A battery pack stands on a removable tray under a small vehicle, and something must hold it down. The pack weighs 3.2 kg and is 150 mm long, 130 mm wide and 102 mm high. Lips on the tray already hold it lengthwise.

Your part holds it sideways and from above, including its full 31 N when the vehicle is upturned for repair. Foam, 3 mm thick, 116 mm long and 38 mm wide, is drawn lengthwise between the part and the pack's top, and should be squeezed by about a third.

Measured from the pack's centre, the tray offers M5 threads at 79 mm to each side, level with the pack's underside. Two sockets on top begin 29 mm toward one end and must stay free.

Pack and part rise together through an opening 177 mm wide, which the tray closes from below. We build 1,000 vehicles a year, and packs are changed on site.

A hat-shaped strap over the middle of the pack does both jobs with two screws. I cut it by laser from 2.5 mm 5052-H32 and bend it, feet first.

Inside, it is 131 mm wide, so the pack slips in with 0.5 mm on each side and can't shift further. The inside height is 104.1 mm. That leaves 2.1 mm for the 3 mm foam, a squeeze of 30%, which takes up the pack's tolerance without pressing hard on its case.

The strap is 40 mm wide, and 9 mm clear of the sockets. With the foam lengthwise on the pack, as drawn, it backs only 40 of the foam's 116 mm. The foam must be turned a quarter before it is glued in: it then lies along the strap, within the 126 mm between the bends, and is backed all over. The feet end 87 mm from the centre, so the whole is 174 mm wide and passes the opening. The 5.5 mm holes lie far enough out for the screw heads to clear the bends. At 31 N the sheet is hardly loaded; its thickness is for handling.

The part in build123d (millimetres):

```python
"""Battery strap."""

from build123d import *

SHEET = 2.5
BATTERY_W = 130
BATTERY_H = 102
STRAP_W, STRAP_SCREW_Y, STRAP_TOE_Y = 40, 79, 87
PAD_SQUEEZED = 2.1
CLEAR = {3: 3.4, 4: 4.5, 5: 5.5, 6: 6.6}
BOTH = (-1, 1)
FAR = 500
STRAP_SCREWS = [(0, s * STRAP_SCREW_Y) for s in BOTH]


def drill(plane, points, diameter, depth=None):
    """Plain holes square to a plane: right through, or so deep behind it."""
    with BuildPart() as holes:
        with BuildSketch(plane):
            with Locations(*points):
                Circle(diameter / 2)
        extrude(amount=-(depth or FAR), both=depth is None)
    return holes.part


def bent(thickness, *corners):
    """The section of a sheet whose right-hand face runs through these square corners."""
    points = [Vector(*p) for p in corners]
    runs = [(b - a).normalized() for a, b in zip(points, points[1:])]
    lefts = [Vector(-r.Y, r.X) * thickness for r in runs]
    others = [p + a + b for p, a, b in zip(points, [Vector(), *lefts], [*lefts, Vector()])]
    with BuildSketch() as section:
        Polygon(*points, *others[::-1], align=None)
        for k in range(1, len(points) - 1):
            inner, outer = (others[k], points[k]) if runs[k - 1].cross(runs[k]).Z > 0 else (points[k], others[k])
            fillet(section.vertices().sort_by_distance(inner)[0], thickness)
            fillet(section.vertices().sort_by_distance(outer)[0], 2 * thickness)
    return section.sketch


side, top, toe = BATTERY_W / 2 + 0.5, BATTERY_H + PAD_SQUEEZED, STRAP_TOE_Y
with BuildPart() as strap:
    extrude(Plane.YZ * bent(SHEET, (-toe, 0), (-side, 0), (-side, top), (side, top), (side, 0), (toe, 0)), amount=STRAP_W / 2, both=True)
    add(drill(Plane.XY, STRAP_SCREWS, CLEAR[5]), mode=Mode.SUBTRACT)

result = strap.part
```
